A 150 W xenon arc lamp stands upright in a spectrophotometer's lamp house. This part holds its lower end and feeds it current. Laboratory technicians renew the lamp on site with hand tools, and the new arc must come to the same height without measuring.

Heights in mm from the top of a ceramic insulator:

- Insulator: 20 diameter, with an M5 thread, 9 deep, in its top. One M5 screw from below holds it; until that is tight, the insulator can be turned.
- Arc: 86 high, on the insulator's axis.
- Lamp: lower cap 12 diameter and 18 long; its end is 70 below the arc.
- Supply lead: ring lug for an M4 screw, 7.5 A at 20 V.
- Access: from one side only, through a door, whose opening begins 14 up.
- A metal baffle stands 25 from the axis.
- The air around it may reach about 60 °C.

300 instruments a year, one lamp each.

The arc's height follows from a hard stop: the lamp's cap stands on the floor of a bore. The arc is to be 86 mm up and the cap ends 70 mm below it, so the floor lies at 16 mm. The bore is 12.1 mm wide and 16 mm deep, and takes all but 2 mm of the cap.

I turn the socket from C360 brass. It carries the lamp's current through clamped contacts, where aluminium's oxide skin would be a poor start, and it cuts cleanly. The M5 stud underneath is part of the same piece, with a relief at its root so that the shoulder seats flat on the insulator.

The body is 24 mm across and 32 mm high. Its wall gives the M4 set screw that clamps the cap about 6 mm of thread. The lead's M4 screw goes into the solid metal under the bore, 7 mm up. Both threads must face the door, but the stud stops at whatever angle its thread gives. So the socket is tightened on the insulator first; then the two are turned to the door together and held there while the insulator's screw is tightened from below. A technician reaches the clamp screw through its opening; the lead's screw lies 7 mm below that and is tightened before the house's back goes on.

The baffle stays 13 mm away.

The lead's lug lies on a flat. On the bare 24 mm round, a lug 8 mm wide would touch only along its middle and stand 0.7 mm clear at its edges, so it could rock and work loose. The flat is milled 1 mm deep around the lead's screw, from the shoulder up to 14 mm; that gives a seat 9.6 mm wide and leaves 8 mm of thread.

CAD program (FreeCAD, mm):

```python
"""Lamp socket."""

import FreeCAD as App
import Part
from FreeCAD import Vector

BACK = App.Rotation(Vector(1, 0, 0), -90)
PITCH = {4: 0.7}

BENCH_Z = 70
SLIT_R, MONO_HALF = 38, 68  # slits above and below a monochromator's axis; that axis above its foot
AXIS_Z = BENCH_Z + MONO_HALF
ARC_Z = AXIS_Z + SLIT_R
INSULATOR_H = 20
SOCKET_D, SOCKET_H = 24, 32
LAMP_SET, LAMP_TERMINAL = App.Placement(Vector(0, 12, 26), BACK), App.Placement(Vector(0, 12, 7), BACK)  # both face the door
LAMP_HALF = 70
LUG_FLAT, LUG_FLAT_H = 1, 14  # the seat of the lead's lug: its depth into the round, and its height from the shoulder


def rod(d, z0, z1):
    return Part.makeCylinder(d / 2, z1 - z0, Vector(0, 0, z0))


def turned(outline):
    """A closed outline of radius and z, revolved about z."""
    points = [Vector(r, 0, z) for r, z in outline]
    face = Part.Face(Part.makePolygon(points + points[:1]))
    return face.revolve(Vector(0, 0, 0), Vector(0, 0, 1), 360)


def blind_tap(d, depth):
    """A blind tapped hole, its mouth at z = 0, down to the drill's point."""
    pitch = PITCH[d]
    r, floor = (d - pitch) / 2, -depth - 2 * pitch
    return turned([(0, 0.5), (d / 2, 0.5), (d / 2, -depth), (r, -depth), (r, floor), (0, floor - 0.6 * r)])


LAMP_BORE_DEPTH = BENCH_Z + INSULATOR_H + SOCKET_H - ARC_Z + LAMP_HALF  # the 12 mm cathode cap stands on its floor, which puts the arc at ARC_Z
LAMP_SOCKET_OUTLINE = [(1.9, -8), (2.5, -7.4), (2.5, -1.6), (1.9, -1.6), (1.9, 0), (SOCKET_D / 2, 0), (SOCKET_D / 2, SOCKET_H)]

socket = turned([(0, -8), *LAMP_SOCKET_OUTLINE, (0, SOCKET_H)])
socket = socket.cut(rod(12.1, SOCKET_H - LAMP_BORE_DEPTH, SOCKET_H + 0.5))
socket = socket.cut(rod(4, -8, 0.5).transformed(LAMP_SET.toMatrix()))
socket = socket.cut(Part.makeBox(SOCKET_D, LUG_FLAT + 1, LUG_FLAT_H + 1, Vector(-SOCKET_D / 2, SOCKET_D / 2 - LUG_FLAT, -1)))
socket = socket.cut(blind_tap(4, 9).transformed(LAMP_TERMINAL.toMatrix()))  # 9 from the round, 8 from the flat

result = socket
Part.show(result)
```
